One bracket must carry a whole lid lock on a machine's plastic shoulder. Datum: machine axis, y to the front, z = 0 on the shoulder, which is flat out to 173 mm radius.

- Fixing: M5 through holes at (±18, 166).
- Bolt: along x at y = 198, z = 22.5. A bought bush, 8 mm outside, guides it beside the strike.
- Strike: comes down with the lid at x = 27 to 29, from y = 150 to 209. Its lip, at y = 187 to 209, reaches x = 35 and z = 3.5; from y = 155 on, the rest stays above z = 10.
- Solenoid: 39 × 27 × 24 mm, centred at x = -16, two M3 threads 20 mm apart in its front face at y = 213.5.
- Lid switch: M2 holes 9.5 mm apart; a pin at (-18, 160.7), which ends at z = 30, presses it and needs height adjustment.
- Bolt switch: on two 20 mm posts at (5, 174.9) and (14.5, 174.9), where the bolt's 18 mm collar presses its roller.
- Cover: M3 screws at (±50, 177.5), z = 19.5.

Room: y = 154 to 220, up to z = 38. Wires come from below. Pulling on the lid lifts the bolt with 320 N. Yearly need: 1,000.

Everything on the list wants a wall of its own, so I fold one tray from 2.5 mm S235, laser cut and zinc plated.

- **Front wall:** holds the solenoid.
- **Rear wall:** has upright slots that give the lid switch 1.5 mm of adjustment each way, and a 6 mm slot for the strike.
- **Guide:** a 14 mm wide tongue, bent up out of the floor beside the strike, holds the bush. The window that it leaves lets the wires in.
- **Ears:** one each side, tapped M3 for the cover.

The floor overhangs the shoulder, so the pull pries on the studs: 320 × (198 - 160) / (166 - 160) = 2.0 kN, mostly on the one nearer the bolt. Across the studs the floor sees 320 × 32 / (80 × 2.5² / 6) = 123 MPa.

The weakest place is the 13 mm strip beside the window. If its rear end took everything, it would see 320 × 8 / (13.25 × 2.5² / 6) = 185 MPa, against a yield of 235 MPa, and the load twists it too. That needs a pull test.

Outside the rear wall there is 1 mm of room. Ordinary M2 screw heads, 1.6 mm high on 0.3 mm washers, would stand out 1.9 mm, which is 0.9 mm too far. So I hold the lid switch with thin-headed M2 screws, without washers: their heads are 0.8 mm high and leave 0.2 mm. They are 4 mm wide, so they bear on (4 - 2.4) / 2 = 0.8 mm of wall on each side of a slot.

The model, in OpenSCAD:

```openscad
// Latch bracket. The origin lies on the shoulder at y = 155 from the machine axis.
// Constants that end in _Z are heights over the bench, on which the machine stands.

$fn = 96;
eps = 0.01;

STRIKE_SHEET = 2;
LATCH_SHEET = 2.5;
CLEAR_2 = 2.4;  // clearance holes, by thread
CLEAR_3 = 3.4;

STUD_L = 10;
SHOULDER_Z = 316;
HANDLE_Z = 356;
LATCH_Y = 155;
LATCH_W = 84;
LATCH_DEPTH = 61;
LATCH_H = 36;
LATCH_EAR_X = 50;
LATCH_EAR_Y = 22.5;
LATCH_EAR_W = 25;
LATCH_EAR_H = 32;
LATCH_EAR_HOLE_H = 19.5;
LATCH_STUDS = [[-18, 166], [18, 166]];
SOLENOID_BACK = 15.5;
BOLT_Y = LATCH_Y + LATCH_DEPTH - LATCH_SHEET - SOLENOID_BACK;
BOLT_Z = 338.5;
SOLENOID_X = -16;
SOLENOID_HOLES = 20;
COLLAR_D = 18;
COLLAR_T = 5.5;
GUIDE_X = 22.5;
GUIDE_W = 14;
GUIDE_HOLE = 8;
BUSH_RIM_T = 1;
COLLAR_X = GUIDE_X - BUSH_RIM_T - COLLAR_T;
STRIKE_X = 27;
STRIKE_SLOT = 6;
SWITCH_HOLES = [-4.75, 4.75];
LEVER_PIVOT = [-8.6, 7.6];
LEVER_L = 16;
LEVER_PRESSED = 2.5;
ROLLER_AT = [LEVER_L, 3.4];
ROLLER_D = 4.8;
SWITCH_POST_D = 4.2;
LID_SWITCH_X = -12;
LID_SWITCH_Z = HANDLE_Z - STUD_L - LEVER_PIVOT[1] - LEVER_L * sin(LEVER_PRESSED) - 0.15;
ROLLER = LEVER_PIVOT + [
    ROLLER_AT[0] * cos(LEVER_PRESSED) - ROLLER_AT[1] * sin(LEVER_PRESSED),
    ROLLER_AT[0] * sin(LEVER_PRESSED) + ROLLER_AT[1] * cos(LEVER_PRESSED)
];
BOLT_SWITCH = [COLLAR_X + 1 - ROLLER[0], BOLT_Y - (COLLAR_D + ROLLER_D) / 2 - ROLLER[1]];
SWITCH_POSTS = [for (x = SWITCH_HOLES) BOLT_SWITCH + [x, 0]];

t = LATCH_SHEET;
bolt_y = BOLT_Y - LATCH_Y;
bolt_h = BOLT_Z - SHOULDER_Z;

module rounded_rectangle(size, r) {
    offset(r) offset(delta = -r) square(size, center = true);
}

// A bend and its leg, running along +y from the origin and folding up to the height h.
// The 2D children are cut through the leg: x across it, y up from the bracket's underside.
module flange(width, h, corner) {
    intersection() {
        rotate([90, 0, 90])
            linear_extrude(width + 2, center = true)
                polygon(concat(
                    [for (a = [0 : 3.75 : 90]) [2 * t * sin(a), 2 * t - 2 * t * cos(a)]],
                    [[2 * t, h], [t, h]],
                    [for (a = [90 : -3.75 : 0]) [t * sin(a), 2 * t - t * cos(a)]],
                    [[-eps, t], [-eps, 0]]
                ));
        translate([0, 2 * t + 1, 0])
            rotate([90, 0, 0])
                linear_extrude(2 * t + 2)
                    difference() {
                        hull() {
                            translate([-width / 2, -1]) square([width, 1]);
                            for (side = [-1, 1])
                                translate([side * (width / 2 - corner), h - corner]) circle(corner);
                        }
                        children();
                    }
    }
}

module base() {
    linear_extrude(t)
        difference() {
            union() {
                difference() {
                    union() {
                        translate([-LATCH_W / 2, 2 * t]) square([LATCH_W, LATCH_DEPTH - 4 * t]);
                        translate([0, LATCH_EAR_Y])
                            square([2 * LATCH_EAR_X - 4 * t, LATCH_EAR_W], center = true);
                    }
                    // window for the wires, from which the guide is bent up
                    translate([-2, bolt_y - 0.5])
                        rounded_rectangle([2 * GUIDE_X + 5 * t + 4, 20], 1.2);
                }
                translate([GUIDE_X + 3 * t, bolt_y]) square([2 * t, GUIDE_W], center = true);
            }
            for (p = LATCH_STUDS) translate(p - [0, LATCH_Y]) circle(d = 5);
            for (p = SWITCH_POSTS) translate(p - [0, LATCH_Y]) circle(d = SWITCH_POST_D);
        }
}

module front() {
    translate([0, LATCH_DEPTH - 2 * t, 0])
        flange(LATCH_W, LATCH_H, 7)
            for (side = [-1, 1])
                translate([SOLENOID_X + side * SOLENOID_HOLES / 2, bolt_h]) circle(d = CLEAR_3);
}

module rear() {
    translate([0, 2 * t, 0])
        rotate([0, 0, 180])
            flange(LATCH_W, LATCH_H, 3) {
                // slots in which the lid switch is set, and one for the strike
                // (the switch's screws have 0.8 mm heads and no washers, as there is 1 mm of room outside)
                for (x = SWITCH_HOLES)
                    translate([x - LID_SWITCH_X, LID_SWITCH_Z - SHOULDER_Z])
                        hull()
                            for (y = [-1.5, 1.5]) translate([0, y]) circle(d = CLEAR_2);
                translate([-STRIKE_X - STRIKE_SHEET / 2, 2 * t + 4 + LATCH_H / 2])
                    rounded_rectangle([STRIKE_SLOT, LATCH_H], 1);
            }
}

module guide() {
    translate([GUIDE_X + 2 * t, bolt_y, 0])
        rotate([0, 0, 90])
            flange(GUIDE_W, bolt_h + 4 + 2 * t, 4)
                translate([0, bolt_h]) circle(d = GUIDE_HOLE);
}

// tapped ears for the latch cover
module ears() {
    for (way = [1, -1])
        translate([way * (LATCH_EAR_X - 2 * t), LATCH_EAR_Y, 0])
            rotate([0, 0, -90 * way])
                flange(LATCH_EAR_W, LATCH_EAR_H, 7)
                    translate([0, LATCH_EAR_HOLE_H]) circle(d = 3);
}

union() {
    base();
    front();
    rear();
    guide();
    ears();
}
```
